This worm tilts a machine-tool cradle through a bronze wheel of 80 teeth, module 3, with centres 141.3 mm apart. The datum is the point on the worm's axis opposite the wheel's centre. Needle bearings for 25 mm journals, 20 mm wide, are centred 121 mm in front and 126 mm behind. Two thrust bearings, 25 × 42 × 11 mm, sit at 98 to 109 and 133 to 144 mm in front, held by an M25 × 1.5 lock nut. A spur gear with 20 mm bore, a 6 mm key and a circlip fills 168 to 186 mm.

The wheel gives 790 N m rated and 1500 N m at peak, so the worm feels 6.6 kN endways, 12.5 kN at peak, and its gear brings up to 54 N m. It goes in from the front through a 50 mm bore. Play must be adjustable by moving it endways, without changing the centres. It runs in oil; we can't grind threads. 150 a year.

Adjusting play by an endways shift needs a thread that thickens along its length. I give the two flanks leads of 9.54 and 9.35 mm, 1% either side of the mean, so each millimetre of shift takes up 0.02 mm.

The worm is turned from 16MnCr5 and case hardened for sliding on bronze. Its flanks are cut on the lathe and lapped after hardening, as thread grinding isn't available. The pitch diameter is 42 mm and the tip 48 mm, which passes the 50 mm bore. The thread is 66 mm long, seven turns.

A 40 mm collar at 98 mm backs the first thrust bearing. The shaft is 32 mm beside the thread and 25 mm in the bearings. The gear's seat is weakest: 16.5 mm is left under the key, and 54 N m gives about 61 MPa of shear there.

The model, in CadQuery:

```python
"""Tilt worm."""

import math
import cadquery as cq

CORD_GROOVE_W = 3.4
WORM_MODULE = 3
WORM_PITCH_D = 42
LEAD_ANGLE = math.degrees(math.asin(WORM_MODULE / WORM_PITCH_D))
WORM_LEAD = round(math.pi * WORM_MODULE / math.cos(math.radians(LEAD_ANGLE)), 3)
LEAD_SPLIT = 0.01  # dual lead: one flank's is longer by this share, the other's shorter
WORM_PLAY = 0.02  # between the flanks as set cold with the shim; the bronze wheel grows into it as it warms
WORM_L, WORM_SHAFT_D, WORM_JOURNAL, WORM_COLLAR_D, WORM_GEAR_BORE = 66, 32, 25, 40, 20
PRESSURE_ANGLE = 20
SHIM_T = 5
SLEEVE_WEB = (-12, -36)
END_CAP_L = 36
NEEDLE_BEARING_L = 20  # width
NEEDLE_W = NEEDLE_BEARING_L
THRUST_W = 11
GEAR_W, GEAR_GAP = 18, 10  # GEAR_GAP: from the pocket's floor
WORM_KEY = (6, 6, 16, 3.5, 2.8)

# how far the gear pocket's floor and the worm's two seats lie from the wheel's axis, along the worm
floor, front, rear = 158, 140, 150


def chamfered(points):
    """A turned section; a third number chamfers that corner."""
    out = []
    for k, (r, z, *size) in enumerate(points):
        for other in (points[k - 1], points[(k + 1) % len(points)]) if size else ():
            share = size[0] / math.dist((r, z), other[:2])
            out.append((r + (other[0] - r) * share, z + (other[1] - z) * share))
        if not size:
            out.append((r, z))
    return out


def groove(radius, z, depth, width=CORD_GROOVE_W):
    """A groove in a section that runs down in z; a negative depth lies in a bore."""
    return [(radius, z + width / 2), (radius - depth, z + width / 2), (radius - depth, z - width / 2), (radius, z - width / 2)]


def flank_z(side, play, radius, turns):
    """One side of the worm's groove, with a lead of its own; the thread thickens toward the gear."""
    lead = round(WORM_LEAD * (1 - side * LEAD_SPLIT), 3)
    return turns * lead + side * (WORM_LEAD / 4 + play + (radius - WORM_PITCH_D / 2) * math.tan(math.radians(PRESSURE_ANGLE)))


FLANKS = (-1, WORM_PLAY), (1, 0)  # cut on the lathe, and lapped after hardening in place of thread grinding
WORM_TIP_R, WORM_ROOT_R = WORM_PITCH_D / 2 + WORM_MODULE, WORM_PITCH_D / 2 - 1.25 * WORM_MODULE
CIRCLIP_GROOVE = (19, 1.3)


def worm_gap(turns):
    radii = WORM_ROOT_R, WORM_TIP_R + 0.5
    points = [(r, 0, flank_z(side, play, r, turns)) for side, play in FLANKS for r in radii[::-side]]
    return cq.Wire.makePolygon([cq.Vector(*p) for p in points], close=True)


def clip_end(radius, at, end):
    """A shaft's end from its tip down to the circlip, whose groove starts at at."""
    return [(0, end), (radius, end, 0.5), *groove(radius, at + CIRCLIP_GROOVE[1] / 2, radius - CIRCLIP_GROOVE[0] / 2, CIRCLIP_GROOVE[1])]


def worm_section():
    gear, collar, far = floor + GEAR_GAP, front + SHIM_T + SLEEVE_WEB[1] - THRUST_W, END_CAP_L + SHIM_T + 1 - rear
    seat, journal, shaft, tip = WORM_GEAR_BORE / 2 - 0.01, WORM_JOURNAL / 2, WORM_SHAFT_D / 2, far - SHIM_T - NEEDLE_W - 6
    return [*clip_end(seat, gear + GEAR_W, gear + GEAR_W + 3), (seat, gear), (journal, gear, 1), (journal, collar), (WORM_COLLAR_D / 2, collar, 0.5), (WORM_COLLAR_D / 2, collar - 8), (shaft, collar - 8),
            (shaft, WORM_L / 2), (WORM_TIP_R, WORM_L / 2, 3), (WORM_TIP_R, -WORM_L / 2, 3), (shaft, -WORM_L / 2), (shaft, far, 1), (journal, far), (journal, tip, 1), (0, tip)]


def keyseat(key, shaft_d, z):
    place = cq.Plane(origin=(shaft_d / 2 - key[3], 0, z), xDir=(0, 0, 1), normal=(1, 0, 0))
    return cq.Workplane(place).slot2D(key[2], key[0]).extrude(key[1])


turns = math.ceil(WORM_L / 2 / WORM_LEAD + 0.5)
shaft = cq.Workplane("XZ").polyline(chamfered(worm_section())).close().revolve(360, (0, 0), (0, 1))
for k in range(-turns, turns):
    one_turn = cq.Wire.makeHelix(WORM_LEAD, WORM_LEAD, WORM_PITCH_D / 2, center=cq.Vector(0, 0, k * WORM_LEAD))
    gap = cq.Solid.sweep_multi([worm_gap(k), worm_gap(k + 1)], one_turn, makeSolid=True, isFrenet=True)
    shaft = shaft.cut(cq.Workplane(obj=gap))

result = shaft.cut(keyseat(WORM_KEY, WORM_GEAR_BORE, floor + GEAR_GAP + GEAR_W / 2))
```
